First member of a robot finger, between knuckle and end joint; 80 a year.

From the knuckle axis, x toward the back of the hand, z toward the wrist:
- It swings 0 to 85 degrees on a fixed 3 mm pin, between walls 16.4 mm apart.
- An actuator rod's eye, 5.6 mm across and 4.2 thick, drives it through a 2.5 mm pin at x 6.6, z 6.1, with up to 150 N.
- A fixed 2.5 mm pin crosses the whole width at x -4.5, z 4, and must pass at every angle.
- From that pin a link 2 mm thick runs along the middle plane to the end member.
- The end member is 9 mm wide and turns on a 3 mm pin at z -40.
- A rubber pad, 15.6 x 13 x 2 mm, is glued to the gripping side, centred at z -20.

A pin that doesn't move with the finger, a link inside it and an actuator in its root call for slots from several sides. Sintered PA12 gives them without tools; only the pin holes are reamed.

The body is 16 mm wide, 0.2 clear of each wall. A 4.6 mm slot through the middle takes the rod's eye at the root and the link along the length. At the far end it widens to 9.4 mm, a fork for the end member. An arc slot 3.1 mm wide, centred on the knuckle and 85 degrees long, lets the fixed pin pass.

The drive pin bears on 11.4 mm of nylon: 150 / (2.5 x 11.4) = 5.3 MPa. It and the end pin are pressed into holes 0.05 mm under size, while the knuckle hole is 3.2 mm and turns freely. A flat at x -8 seats the pad.

The part in build123d (millimetres):

```python
"""Proximal."""

from functools import cache
from math import asin, atan2, cos, degrees, dist, hypot, radians, sin
from build123d import *

NYLON_PRESS = 0.05  # a knurled pin over its reamed hole; the knurl is left plain
FINGER_W = 16
PROXIMAL = 40
FINGER_RANGE = 85
LEVER, COUPLER_ARM = 9, (4.5, 4)  # the push rod's pin from the knuckle, and the coupler's pins from their joints
FINGER_PIN, COUPLER_PIN = 3, 2.5
PIN_HOLES = (FINGER_PIN - NYLON_PRESS, COUPLER_PIN - NYLON_PRESS)
PLAY = 0.2
SKETCH_PLANES = {"X": Plane.YZ, "Y": Plane.XZ, "Z": Plane.XY}
AXES = {"X": Vector(1, 0, 0), "Y": Vector(0, 1, 0), "Z": Vector(0, 0, 1)}


def polar(r, angle, centre=(0, 0)):
    return centre[0] + r * cos(radians(angle)), centre[1] + r * sin(radians(angle))


def belt(*wheels):
    """Sketch of a belt run anticlockwise round wheels (u, v, r); r = 0 is a corner, r < 0 a hollow."""
    runs = []
    for (u0, v0, r0), (u1, v1, r1) in zip(wheels, wheels[1:] + wheels[:1]):
        way = degrees(atan2(v1 - v0, u1 - u0) - asin(max(-1, min(1, (r1 - r0) / hypot(u1 - u0, v1 - v0)))))
        leave, end = polar(r0, way - 90, (u0, v0)), polar(r1, way - 90, (u1, v1))
        runs.append((leave, end if dist(leave, end) > 1e-4 else leave, way))
    with BuildSketch() as sketch:
        with BuildLine():
            for (u, v, r), (_, reach, before), (leave, end, after) in zip(wheels, runs[-1:] + runs, runs):
                if dist(reach, leave) > 1e-4:
                    wrap = (after - before) % 360 if r > 0 else -((before - after) % 360)
                    ThreePointArc(reach, polar(r, before + wrap / 2 - 90, (u, v)), leave)
                if dist(leave, end) > 1e-4:
                    Line(leave, end)
        make_face()
    return sketch.sketch


def polygon(points, radius=0):
    """Sketch through corners (u, v) or (u, v, fillet radius)."""
    if sum(a[0] * b[1] - a[1] * b[0] for a, b in zip(points, points[1:] + points[:1])) < 0:
        points = points[::-1]
    wheels = []
    for a, b, c in zip(points[-1:] + points, points, points[1:] + points[:1]):
        before, after = atan2(b[1] - a[1], b[0] - a[0]), atan2(c[1] - b[1], c[0] - b[0])
        turn = (degrees(after - before) + 180) % 360 - 180
        r = (b[2] if len(b) > 2 else radius) * (1 if turn > 0 else -1)
        wheels.append((*polar(r / cos(radians(turn / 2)), degrees(before) + turn / 2 + 90, b), r))
    return belt(*wheels)


def rectangle(u0, u1, v0, v1, radius=0):
    return polygon([(u0, v0), (u1, v0), (u1, v1), (u0, v1)], radius)


def arc_slot(r, start, end, width, centre=(0, 0)):
    """Along a circle, between two angles."""
    with BuildSketch() as sketch:
        SlotArc(Edge.make_three_point_arc(*(polar(r, a, centre) for a in (start, (start + end) / 2, end))), width)
    return sketch.sketch


def pad(sketch, axis, start, end, mode=Mode.ADD, at=Location()):
    """Extrudes a sketch along X (drawn in y, z), Y (x, z) or Z (x, y)."""
    start, end = sorted((start, end))
    face = at * Pos(AXES[axis] * start) * SKETCH_PLANES[axis].location * sketch
    extrude(face, end - start, dir=(at * Pos(AXES[axis])).position - at.position, mode=mode)


def pocket(sketch, axis, start, end, at=Location()):
    pad(sketch, axis, start, end, Mode.SUBTRACT, at)


def trim(sketch, axis):
    """Keeps what lies within an outline."""
    pad(sketch, axis, -500, 500, Mode.INTERSECT)


def turned(profile, mode=Mode.ADD, at=Location()):
    """Revolves corners (diameter, z) or (diameter, z, chamfer) about z."""
    flat = [Vector(p[0] / 2, p[1]) for p in profile]
    points = []
    for k, (p, here) in enumerate(zip(profile, flat)):
        sides = (flat[k - 1], flat[(k + 1) % len(flat)])
        points += [here + (q - here).normalized() * p[2] for q in sides] if len(p) > 2 else [here]
    revolve(at * Plane.XZ.location * polygon([(p.X, p.Y) for p in points]), Axis.Z.located(at), mode=mode)


def spots(face, level, points):
    """Places on the face that looks along "+X", "-Y" and so on, z out of the material."""
    axis, out = face[1], AXES[face[1]] * (1 if face[0] == "+" else -1)
    return [Plane(SKETCH_PLANES[axis].from_local_coords(p) + AXES[axis] * level, z_dir=out).location for p in points]


def holes(places, profile, below=0):
    """Sinks a hole, given as diameters and depths from its mouth down, at each place."""
    with BuildPart(mode=Mode.PRIVATE) as cutter:
        closed = [(0, profile[0][1]), *profile, *([(0, profile[-1][1])] if profile[-1][0] else [])]
        turned([(d, -below - depth) for d, depth in closed])
    with Locations(*places):
        add(cutter.part, mode=Mode.SUBTRACT)


def drilled(d, depth):
    return [(d, 0), (d, depth)]


LEVER_PIN = polar(LEVER, FINGER_RANGE / 2)  # of the open finger
FINGER_PAD_AT = (-8, 0, -20)
COUPLER_ROOT = (-COUPLER_ARM[0], COUPLER_ARM[1])


def knuckle(length, fork):
    """Root of a digit, about y at the origin; the push rod's eye is pinned in its slot."""
    half = FINGER_W / 2
    pad(belt((0, 0, 9), (0, -length, 8.3 if fork else 7)), "Y", -half, half)
    pad(belt((0, 0, 8), (*LEVER_PIN, 3.4)), "Y", -half, half)
    trim(rectangle(-11, 11, -half, half, 4.5), "Z")
    pocket(belt((-12, 12, 0), (-12, -9, 0), (12, -9, 0), (12, 12, 0)), "Y", -2.3, 2.3)
    holes(spots("-Y", -half, [LEVER_PIN]), drilled(PIN_HOLES[1], FINGER_W))
    holes(spots("-Y", -half, [(0, 0)]), drilled(FINGER_PIN + PLAY, FINGER_W))


@cache
def make_proximal():
    half, r = FINGER_W / 2, hypot(*COUPLER_ROOT)
    start = degrees(atan2(*COUPLER_ROOT[::-1]))
    with BuildPart() as part:
        knuckle(PROXIMAL, True)
        pocket(rectangle(-12, 6.7, -2.3, 2.3), "Z", -PROXIMAL, 0)
        pocket(rectangle(-12, 12, -4.7, 4.7), "Z", -PROXIMAL - 12, 10 - PROXIMAL)
        pocket(arc_slot(r, start, start + FINGER_RANGE, COUPLER_PIN + 3 * PLAY), "Y", -half, half)
        pocket(rectangle(-12, FINGER_PAD_AT[0], -half, half), "Z", FINGER_PAD_AT[2] - 8, FINGER_PAD_AT[2] + 8)
        holes(spots("-Y", -half, [(0, -PROXIMAL)]), drilled(PIN_HOLES[0], FINGER_W))
    return part.part


result = make_proximal()
```
